Between a toy car's gearbox and its rear frame sits a small block that joins the two and carries the drive shaft. Datum: the block's centre, on the shaft's axis.

The gearbox's face is 4.1 mm ahead and the frame's 4.1 mm behind. Each has two holes, 8 mm left and right of the shaft, 4.95 across, with a recess of 6.1 x 0.8 in the face and a ledge to catch on 7 mm in. A cross-shaped shaft, 4.75 over its tips, turns through the middle at about 660 rpm under load. Above and below, from 4.1 mm out, lie beams held by upright pins of 4.85 mm, again 8 mm left and right.

If a child holds the car out by its tail, 165 N mm of vertical bending passes through. At stall the gearbox adds 41 mN m of twist. It must snap together and come apart by hand, many times over. Quantity: 50,000 a year.

Loose pins in the gearbox and frame would need holes that run into the upright ones, so I mould four pins onto the block. They must spring each time they snap, and the shaft turns in the same piece, which points to acetal.

Each pin is a 4.85 mm tube, slit so that its two prongs close, with a lip 5.4 mm across on a 30 degree ramp. The lip catches behind the ledge and lets go when pulled. The bores stop about 1.5 mm short of the upright holes.

Two pins share the 165 N mm. Through the slit the section modulus is about 6 mm³, so the stress is near 14 MPa, against some 60 for acetal at yield. All pins lie at one height, so the joint will flex a little; I accept that.

The shaft runs in a 4.95 mm hole. Two slides core the pins and meet in that hole.

The model, in build123d:

```python
"""Pin block."""

import math
from functools import cache
from build123d import *

PITCH = 8
BEAM_T = 7.8  # along the holes
BEAM_W = 7.4
HOLE_D = 4.95
RECESS_D = 6.1
RECESS_DEPTH = 0.8
SEAT = BEAM_T / 2 - RECESS_DEPTH  # floor of a recess, from the beam's middle
DRAFT = 1
BORE_DRAFT = 0.7
HOLE_DRAFT = 1.2
RECESS_DRAFT = 5
HOLE_LAND = 1
PIN_D = 4.85
PIN_BORE = 3.2  # at the tip
PIN_COLLAR_D = 5.8
PIN_COLLAR_T = 0.85
PIN_FLAT = 2.5  # flats on the collar keep the gate's stub clear of the recess
PIN_LIP_D = 5.4  # across the prongs; toward the slit the lip fades into the pin: a hand needs 10 to 15 N
PIN_LIP_T = 0.9
PIN_LIP_RAMP = 30
PIN_RIB_CREST = (5.02, 4.8, 5.6)  # across, from, to: friction ribs, highest where the prongs give
LONG_PIN_CREST = (5, 3, 5.6)  # in its slotted middle
PIN_RIB_LOW_D = 4.94
PIN_RIB_ROOT_D = 5.04
PIN_RIB_W = 0.7
PIN_SLIT_W = 1.2
PIN_SLIT_L = 6.1
LONG_PIN_SLOT = 7
X = Vector(1, 0, 0)
Y = Vector(0, 1, 0)
SIDES = (-1, 1)
UP = (Align.CENTER, Align.CENTER, Align.MIN)
DOWN = (Align.CENTER, Align.CENTER, Align.MAX)


def lean(height, draft=DRAFT):
    return height * math.tan(math.radians(draft))


def turned(points):
    """A solid of revolution about z through (radius, z) points."""
    with BuildPart() as solid:
        with BuildSketch(Plane.XZ):
            Polygon(*points, align=None)
        revolve(axis=Axis.Z)
    return solid.part


def drafted(d, start, end, draft=DRAFT):
    """A round core or boss along z: d across at start, narrowing toward end."""
    return turned([(0, start), (d / 2, start), (d / 2 - lean(abs(end - start), draft), end), (0, end)])


RECESS = [(RECESS_D / 2 - lean(RECESS_DEPTH, RECESS_DRAFT), SEAT), (RECESS_D / 2, PITCH / 2), (0, PITCH / 2)]


@cache
def pin_hole():
    half = [(HOLE_D / 2, HOLE_LAND), (HOLE_D / 2 + lean(SEAT, HOLE_DRAFT), SEAT), *RECESS]
    return turned([*[(r, -z) for r, z in reversed(half)], *half])


def pin_core(length):
    return drafted(PIN_BORE, length, 0, BORE_DRAFT)


@cache
def pin_end(pitches=1):
    """A slit, ribbed tube from the middle of its collar along +z. Each prong's lip is the pin's own circle set outward, so it passes a hole when the prongs close."""
    r, proud, end = PIN_D / 2, (PIN_LIP_D - PIN_D) / 2, pitches * PITCH - 0.15
    catch, ramp = end - PIN_LIP_T, proud / lean(1, PIN_LIP_RAMP)
    ribs = [(PIN_RIB_ROOT_D / 2, 0.5)]
    for k in range(pitches):
        d, first, last = PIN_RIB_CREST if k == pitches - 1 else LONG_PIN_CREST
        ribs += [(x / 2, z + k * PITCH) for x, z in ((PIN_RIB_LOW_D, first - 0.8), (d, first), (d, last), (PIN_RIB_LOW_D, last + 0.8))]
    with BuildPart() as pin:
        with BuildSketch():
            for turn in (45, -45):
                Rectangle(PITCH, PIN_RIB_W, rotation=turn)
        extrude(amount=end)
        add(turned([(0, 0.5), *ribs, (r - 0.05, catch), (0, catch)]), mode=Mode.INTERSECT)
        add(turned([(0, 0), (PIN_COLLAR_D / 2, 0), (PIN_COLLAR_D / 2, PIN_COLLAR_T), (r, PIN_COLLAR_T), (r, end - 0.35), (r - 0.2, end), (0, end)]))
        with GridLocations(2 * proud, 0, 2, 1):
            add(turned([(0, catch - ramp), (r - 2 * proud, catch - ramp), (r, catch + ramp), (r - lean(PIN_LIP_T - ramp, PIN_LIP_RAMP), end), (0, end)]))
        add(pin_core(pitches * PITCH), mode=Mode.SUBTRACT)
        with GridLocations(2 * PIN_FLAT + 1, 0, 2, 1):
            Box(1, PITCH, PIN_COLLAR_T, align=UP, mode=Mode.SUBTRACT)
        with BuildSketch(Plane.XZ):
            if pitches > 1:
                with Locations((0, PIN_COLLAR_T + 0.4 + LONG_PIN_SLOT / 2)):
                    SlotOverall(LONG_PIN_SLOT, PIN_SLIT_W, rotation=90)
            with Locations((0, end)):
                SlotOverall(2 * PIN_SLIT_L, PIN_SLIT_W, rotation=90)
        extrude(amount=PITCH / 2, both=True, mode=Mode.SUBTRACT)
    return pin.part


SIDE_HOLE_TURN = (-90, 0, 0)


def pin_block_pins(side):
    return [Plane((s * PITCH, side * PITCH / 2, 0), x_dir=X, z_dir=side * Y).location for s in SIDES]


with BuildPart() as part:
    with BuildSketch():
        SlotCenterToCenter(2 * PITCH, BEAM_W)
    extrude(amount=BEAM_T / 2, both=True, taper=DRAFT)
    with Locations(*pin_block_pins(-1), *pin_block_pins(1)):
        Cylinder(PIN_COLLAR_D / 2, PITCH / 4, align=DOWN)
        add(pin_end())
    with GridLocations(2 * PITCH, 0, 2, 1):
        add(pin_hole(), mode=Mode.SUBTRACT)
    add(pin_hole(), rotation=SIDE_HOLE_TURN, mode=Mode.SUBTRACT)

result = part.part
```
